This case is the swinging arm of a floor robot's left drive wheel, and houses its gears. Datum: pivot axis at the motor's front face; x to the axle, y up, z outboard, mm.

- Motor: can 24.4 across, at negative z; boss 6.2; M2 holes at y ±8.5. The can turns in a saddle that begins at z −22.7.
- Gear pins: 2 across, 14 long, at x 15 and 30; gears start at z 3.4 and 6.4, radius 12.4.
- Axle: x 48.9, gear radius 15.2, bush 8 x 12 x 8 from z −5. A lid closes the case at z 15.
- Tyre: radius 31.5, z −19 to −1; its hub is hollow outboard of z −6.4.
- Spring: 11 N, at radius 27, 110 degrees from x, z 13.7.
- Stops: near level, a post 21.8 above the axle, 6 N; at 27.3 degrees down, an upright face 4.2 aft of the pivot, from 21.5 above it upward.
- Drop switch: the arm trips it when fully down. Its lever is then pressed to 4.2 aft of the pivot, 20.8 to 24 above it, and ends at z 4.9.
- Wet dust; 100,000 a year.

Arm and gear housing are one ABS moulding, so pivot, pins and axle keep their distances without adjustment. The case is a tray 15 mm deep with a 2 mm floor and 1.5 mm walls, rounded at 14.4 mm about the pivot and 18 mm about the axle.

A sleeve 22.5 mm long surrounds the motor's can. It ends 0.2 mm short of the saddle and takes the end thrust there. The bush is pressed into an 11.91 mm bore against a lip, in a boss that reaches into the hollow hub.

Two posts hold the gear pins. The lid's screws go into lugs above and below the axle and a boss beside the pivot; the upper lug also meets the upper stop.

For the lower stop a wedge-shaped horn rises 25.2 mm from the pivot. Its face stands upright when the arm is fully down, so it lands flat. The same face trips the drop switch: the lever comes from inboard and ends at z 4.9, so the horn reaches down to z 0. It is cored out to avoid a thick, sinking lump. Beside it, a lever 2.6 mm thick takes the spring's hook.

The model, in FreeCAD:

```python
"""Left gear case."""

import math

import FreeCAD as App
import Part
from FreeCAD import Vector

WALL = 2
THIN = 1.5
DRAFT = 0.6
GAP = 0.2
PILOT_S = 1.75
BOSS_S = 4.8
PINION = (0.5, 12, 0.3)
SPUR = (0.5, 48, -0.3)
OUT_PINION = (0.7, 12, 0.3)
OUT_SPUR = (0.7, 42, -0.3)
STAGE = PINION[0] * (PINION[1] + SPUR[1]) / 2
OUT_STAGE = OUT_PINION[0] * (OUT_PINION[1] + OUT_SPUR[1]) / 2
LAYER = 3
FIRST_LAYER = 3.4
PIN_D = 2
PIN_FOOT = 1.4
MOTOR_D = 24.4
MOTOR_BOSS = 6.2
MOTOR_HOLES = 17
ARM_X = 103
ARM = 2 * STAGE + OUT_STAGE
DROP = 27.3  # the arm's angle, fully out
CASE_R = 14.4
AXLE_R = 18
CASE_W = 15
SADDLE_X = 79
SADDLE_T = 2.6
SLEEVE_R = 14
SLEEVE_L = ARM_X - SADDLE_X - SADDLE_T / 2 - GAP
LUG_Y, LUG_R, SUNK = 19.2, 2.6, 1.4
CASE_SCREWS = [(ARM, LUG_Y), (ARM, -LUG_Y), (-8.5, 0)]
HORN, HORN_R, HORN_T = 110, 27, 2.6  # angle, radius and thickness of the spring's lever
HORN_TOP, HORN_BACK, HORN_FOOT, HORN_WALL = 25.2, 4.2, 5.8, 2  # the horn beside it, fully out: its tip over the pivot, its face behind and its foot ahead of the pivot
BUSH = (8, 12, 8)  # sintered bush
BUSH_Z = -5
BUSH_LIP = 1
HUB_SEAT = BUSH_Z - BUSH_LIP - 0.4


def sin(a):
    return math.sin(math.radians(a))


def cos(a):
    return math.cos(math.radians(a))


def tan(a):
    return math.tan(math.radians(a))


def polar(r, a):
    return (r * cos(a), r * sin(a))


def rect(x0, x1, y0, y1):
    return [(x0, y0), (x1, y0), (x1, y1), (x0, y1)]


def outline(corners, z, grow=0):
    """A wire at z through corners (x, y) or (x, y, radius), with its sides moved outward by grow."""
    if sum(a[0] * b[1] - b[0] * a[1] for a, b in zip(corners, corners[1:] + corners[:1])) < 0:
        corners = corners[::-1]
    spots, bends = [Vector(c[0], c[1], z) for c in corners], []
    for k, corner in enumerate(corners):
        come = (spots[k] - spots[k - 1]).normalize()
        go = (spots[(k + 1) % len(spots)] - spots[k]).normalize()
        turn = math.atan2(come.cross(go).z, come.dot(go))
        out = Vector(come.y + go.y, -come.x - go.x, 0).normalize()
        tip = spots[k] + out * (grow / math.cos(turn / 2))
        r = corner[2] + grow * math.copysign(1, turn) if len(corner) > 2 and corner[2] else 0
        reach = r * abs(math.tan(turn / 2))
        if r > 0.1:
            middle = tip - out * math.copysign(r / math.cos(turn / 2) - r, turn)
            bends.append([tip - come * reach, middle, tip + go * reach])
        else:
            bends.append([tip])
    edges = []
    for bend, after in zip(bends, bends[1:] + bends[:1]):
        if len(bend) == 3:
            edges.append(Part.Arc(*bend).toShape())
        if (after[0] - bend[-1]).Length > 1e-6:
            edges.append(Part.LineSegment(bend[-1], after[0]).toShape())
    return Part.Wire(edges)


def prism(corners, z0, z1, taper=DRAFT):
    """An outline extruded from z0 to z1; it narrows by taper on the way, or widens if that is negative."""
    if not taper:
        return Part.Face(outline(corners, z0)).extrude(Vector(0, 0, z1 - z0))
    return Part.makeLoft([outline(corners, z0), outline(corners, z1, -abs(z1 - z0) * tan(taper))], True, True)


def post(x, y, d, z0, z1, taper=DRAFT):
    """A boss or a core pin, d across at z0."""
    base, way, h = Vector(x, y, z0), Vector(0, 0, math.copysign(1, z1 - z0)), abs(z1 - z0)
    if taper:
        return Part.makeCone(d / 2, d / 2 - h * tan(taper), h, base, way)
    return Part.makeCylinder(d / 2, h, base, way)


def hole(x, y, d, z0, z1):
    return post(x, y, d, z0, z1, 0)


def lead_in(x, y, d, z, way, size=0.3):
    """The chamfer at the mouth z of a hole that runs up (1) or down (-1)."""
    return post(x, y, d + 2 * size + 0.2, z - 0.1 * way, z + (size + 0.1) * way, 45)


def pilot(x, y, d, z0, z1):
    """A blind pilot hole with its lead-in at z0; a deep one has draft about its mean size."""
    way, depth = math.copysign(1, z1 - z0), abs(z1 - z0)
    lean = depth / 2 * tan(DRAFT) if depth > 7 else 0
    taper = math.degrees(math.atan(2 * lean / (depth - 0.3)))
    mouth = post(x, y, d + 2 * lean + 0.8, z0 - 0.1 * way, z0 + 0.3 * way, 45)
    return mouth.fuse(post(x, y, d + 2 * lean, z0 + 0.3 * way, z1, taper))


def case_outline(z, grow=0):
    """Round about the pivot and about the axle."""
    a = 90 + math.degrees(math.asin((AXLE_R - CASE_R) / ARM))
    small, large = [[Vector(x, 0, z) + Vector(*polar(r + grow, turn), 0) for turn in turns]
                    for x, r, turns in ((0, CASE_R, (a, 180, -a)), (ARM, AXLE_R, (-a, 0, a)))]
    return Part.Wire([Part.Arc(*small).toShape(), Part.LineSegment(small[2], large[0]).toShape(),
                      Part.Arc(*large).toShape(), Part.LineSegment(large[2], small[0]).toShape()])


def case_block(z0, z1, grow=0):
    """The case's outline from z0 to z1, narrowing by the draft."""
    return Part.makeLoft([case_outline(z0, grow), case_outline(z1, grow - abs(z1 - z0) * tan(DRAFT))], True, True)


def horn():
    """A hollow wedge. Its rear face stands plumb when the arm is fully out, on the shell's stop and the drop switch's lever."""
    foot = CASE_R - WALL
    wedge = [(foot, -HORN_BACK), (HORN_TOP, -HORN_BACK, 0.6), (HORN_TOP, HORN_T - HORN_BACK, 0.6), (foot, HORN_FOOT)]
    core = [(CASE_R + 0.2, HORN_WALL - HORN_BACK, 0.6), (HORN_TOP - 3, HORN_WALL - HORN_BACK, 0.6), (CASE_R + 0.2, HORN_FOOT - 3.5, 0.6)]
    hollow = prism(wedge, CASE_W, 0).cut(prism(core, CASE_W - HORN_T, -1, -DRAFT))
    return hollow.rotated(Vector(0, 0, 0), Vector(0, 0, 1), 90 + DROP)


def make_left_gear_case():
    ear, flank = CASE_W - HORN_T, [(CASE_R - 3, 8), (HORN_R - 2, 3.2, 4), (HORN_R + 3.2, 3.2, 3)]
    lever = [*flank, *[(x, -y, *r) for x, y, *r in reversed(flank)]]

    case = case_block(CASE_W, 0)
    case = case.fuse([post(x, y, 2 * LUG_R, CASE_W, 4) for x, y in CASE_SCREWS[:2]])
    # stops the arm, trips the drop switch and takes the spring
    case = case.fuse([horn(), prism(lever, ear, CASE_W, 0).rotated(Vector(0, 0, 0), Vector(0, 0, 1), HORN)])
    case = case.fuse([post(0, 0, 2 * SLEEVE_R, 0, -SLEEVE_L),
                      post(ARM, 0, BUSH[1] + 3.4, 0.5, BUSH_Z - BUSH_LIP)]).removeSplitter()
    case = case.cut([case_block(CASE_W + 1, WALL, -THIN),
                     post(0, 0, MOTOR_D + 0.1, 0, -SLEEVE_L - 1, -0.5)])

    x, y = CASE_SCREWS[2]
    case = case.fuse([post(x, y, BOSS_S, CASE_W - SUNK, 1, -DRAFT),
                      prism(rect(1 - CASE_R, x, -0.6, 0.6), CASE_W - SUNK - 0.5, 1, -DRAFT),
                      *[post(STAGE * (k + 1), 0, 4.2, FIRST_LAYER + k * LAYER - GAP, 1, -DRAFT) for k in (0, 1)]]).removeSplitter()

    case = case.cut([
        hole(0, 0, MOTOR_BOSS + 0.1, -1, WALL + 1),
        *[hole(0, s * MOTOR_HOLES / 2, 2.2, -1, WALL + 1) for s in (1, -1)],
        hole(ARM, 0, BUSH[1] - 0.09, BUSH_Z, BUSH_Z + 2),
        post(ARM, 0, BUSH[1] - 0.09, BUSH_Z + 2, WALL + 1, -DRAFT),
        lead_in(ARM, 0, BUSH[1], WALL, -1, 0.5),
        hole(ARM, 0, BUSH[0] + 1, HUB_SEAT, 0),  # the bush stops on a lip
        hole(*polar(HORN_R, HORN), 2.6, ear - 1, CASE_W + 1),
        *[pilot(STAGE * (k + 1), 0, PIN_D - 0.03, FIRST_LAYER + k * LAYER - GAP, PIN_FOOT) for k in (0, 1)],
        *[pilot(x, y, PILOT_S, CASE_W - SUNK * (x < 0), 4.9) for x, y in CASE_SCREWS],
    ])
    return case.removeSplitter()


result = make_left_gear_case()
Part.show(result)
```
